A turntable's spindle stands on this pad at the bottom of an oil-filled sump. The sump is 15 mm across with a flat floor. The spindle's foot is hardened, polished steel, domed to a radius of 60 mm, and its lowest point must stand 2 mm above the floor. A retaining screw allows it to sink 0.5 mm at most before it rubs. The load is 50 N: platter, rotor, record and a hand resting on top. It turns at up to 78 rpm for years, and any noise made here reaches the stylus. The pad is dropped in before the bush closes the sump, and won't be seen again. 2,000 a year.

A quiet, slippery plastic suits a polished steel foot, so I choose acetal, which also lives well in oil.

The dome touches it over a radius of ∛(3 × 50 × 60 / (4 × 3,200)) = 0.89 mm. The peak pressure is 1.5 × 50 / (π × 0.89²) = 30 MPa, well under acetal's strength. So small a contact also keeps the drag low.

The pad is a plain disc, 14.6 mm across, which drops into the sump with 0.2 mm a side. It has no hole, because the load is at the centre, and it works either way up. Laser-cutting from 2 mm sheet gives the height without machining a face.

CAD program (CadQuery, mm):

```python
"""Thrust pad."""

import cadquery as cq

SUMP_D = 15
PAD_T = 2

d = SUMP_D - 0.4
t = PAD_T

result = cq.Workplane("XY").circle(d / 2).extrude(t)
```
